A robot arm's base has to be fixed to a machine stand whose threads don't match it; this part goes between. Positions are from its centre, x and y along the stand's edges.

- Base: round foot of 149 mm diameter. Four M8 bolts come from above on a 132 mm circle, at 45° to x, and reach 11 mm below the foot. Two 8 mm pins, 20 mm long, sit on the same circle on the y axis; this part holds them, and 8 mm must stand out.
- Stand: top 250 mm square, eight M5 threads at x = ±88, y = ±60 and ±90.
- Loads: 150 N m tilting and 150 N m twisting, both reversing.
- Offer spare M8 and M6 threads for other fixtures.
- Indoors, with splashes. 7,000 a year.

The arm tilts the plate with 150 N m. On the 132 mm circle that pulls each M8 with 4 × 150 / (4 × 0.132) = 1.1 kN at most. The eight M5 lie further out and bear less. That is little, so 6061-T6 will do, with threads cut straight into it.

The thickness comes from the pins. They sit 12 mm deep in holes reamed 0.02 mm under size, and the bolts engage 11 mm, so 15 mm holds both. Flat bar of that thickness needs only its outline and holes cut.

The outline is 195 mm square. That leaves 2.5 mm of metal beside the outermost screw wells, which are 10 mm wide and 5.5 deep and sink the M5 heads below the surface. The corners have 3 mm chamfers.

Four spare M8 threads lie on a 170 mm circle, clear of the foot. The four M6 on 155 mm touch its rim, so a cap screw fits there only with the base off.

CAD program (CadQuery, mm):

```python
"""Adapter plate."""

from math import cos, radians, sin
import cadquery as cq

PLATE, PLATE_THICK, PLATE_CORNER, FIXING_X, FIXING_YS, FIXING_WELL, SPARE_CIRCLE, SMALL_SPARE_CIRCLE = 195, 15, 3, 88, (60, 90), (10, 5.5), 170, 155
BOLT_CIRCLE = 132
PIN_R = 66
METRIC = {2.5: (0.45, 2.9, 4.5, 2), 3: (0.5, 3.4, 5.5, 2.5), 4: (0.7, 4.5, 7, 3), 5: (0.8, 5.5, 8.5, 4), 6: (1, 6.6, 10, 5), 8: (1.25, 8.5, 13, 6)}
TIGHT = 0.02


def polar(r, angle):
    return (r * cos(radians(angle)), r * sin(radians(angle)))


def circle_of(r, count, first=0):
    return [polar(r, first + 360 * k / count) for k in range(count)]


BASE_BOLTS = circle_of(BOLT_CIRCLE / 2, 4, 45)
BASE_PINS = circle_of(PIN_R, 2, 90)
SPARE_HOLES = circle_of(SPARE_CIRCLE / 2, 4, 45)
SMALL_SPARE_HOLES = [polar(SMALL_SPARE_CIRCLE / 2, angle) for angle in (60, 120, 240, 300)]
PLATE_HOLES = [(x, side * y) for x in (-FIXING_X, FIXING_X) for side in (-1, 1) for y in FIXING_YS]

result = (
    cq.Workplane("XY")
    .box(PLATE, PLATE, PLATE_THICK, centered=(True, True, False))
    .edges("|Z")
    .chamfer(PLATE_CORNER)
    .faces(">Z")
    .workplane(origin=(0, 0, PLATE_THICK))
    .pushPoints(SMALL_SPARE_HOLES)
    .hole(6)  # M6
    .pushPoints(BASE_BOLTS + SPARE_HOLES)
    .hole(8)  # M8
    .pushPoints(BASE_PINS)
    .hole(8 - TIGHT)
    .pushPoints(PLATE_HOLES)
    .cboreHole(METRIC[5][1], *FIXING_WELL)
)
```
